This is the watertight floor of the trough under a stone router's table. Lengths count from its front edge.
- It fills the space between side walls 1,600 mm apart and between front and rear sills 3,480 mm apart, with its top level with the sills.
- Cross-bearers 80 mm wide support it, centred at 120, 320, 870, 1,420, 1,970, 2,520, 2,985 and 3,345 mm.
- Table bars 50 mm wide and 1,320 mm long stand on it above the first six bearers and bring down 10,000 N in all.
- A settling tank hangs below, centred across the trough at 3,165 mm. Its inside is 1,050 mm across the machine and 250 mm along it.
- A person may stand between table and tank: 800 N.
- Abrasive slurry, hosed daily. 150 a year.

One flat S235 sheet, 1,598 x 3,480 x 3 mm, leaves no seam across the trough. The welds that keep it tight are at its edges, where a wall, a sill or the tank backs them. The sheet is 2 mm narrower than the space between the walls, since at the full 1,600 mm a rolled tube that bows inward would keep it from dropping in. The weld along each wall fills the gap of 1 mm. The length needs no such play, since the sills' corners, rounded to 8 mm, leave it 1.8 mm at each end.

The table's load passes straight through the sheet from bar to bearer, so it only squeezes it. What bends the sheet is a boot between two bearers. Take a strip as wide as its span and fixed at both ends: the stress is 800 / 8 x 6 / 3² = 67 MPa, whatever the span. That is well below the 235 MPa yield and leaves something for wear.

The only opening is 1,050 x 250 mm, the tank's inside, so no ledge holds sludge at the rim. Laser cutting makes outline and opening in one go. The sheet is level and must be hosed toward the tank.

The model, in build123d:

```python
"""Trough floor, centred on the origin, with y to the rear: its front edge is at y = -1740.
Places in the machine, such as TANK_Y, count from the bed's front, 100 ahead of that edge."""

from collections import namedtuple
from build123d import *

Room = namedtuple("Room", "at size")  # a piece's middle in the machine, and its length, depth and height


def room(x, y, z, at=Location()):
    return Room(at * Pos(*(sum(ends) / 2 for ends in (x, y, z))), tuple(abs(b - a) for a, b in (x, y, z)))


def both(half, middle=0):
    return (middle - half, middle + half)


BED_W, BED_L, BED_Z = 2000, 3680, 200
Tube = namedtuple("Tube", "w h wall r")
WALL_TUBE = WALL_W, WALL_H, WALL_T, _ = Tube(200, 400, 6, 10)
TROUGH_X = BED_W / 2 - WALL_W
SILL_TUBE = Tube(100, 100, 5, 8)
FLOOR_Z, FLOOR_T = BED_Z + SILL_TUBE.h, 3
FLOOR_PLAY = 1  # at each wall, so that the sheet drops in; the weld fills it
FLOOR = room(both(TROUGH_X - FLOOR_PLAY), (SILL_TUBE.w, BED_L - SILL_TUBE.w), (FLOOR_Z - FLOOR_T, FLOOR_Z))
TANK_L = 1050
TANK_W = 256
TANK_Y = 3265

with BuildPart() as floor:
    Box(*FLOOR.size)
    with Locations((0, TANK_Y - BED_L / 2)):
        Box(TANK_L, TANK_W - 2 * FLOOR_T, FLOOR_T, mode=Mode.SUBTRACT)

result = floor.part
```
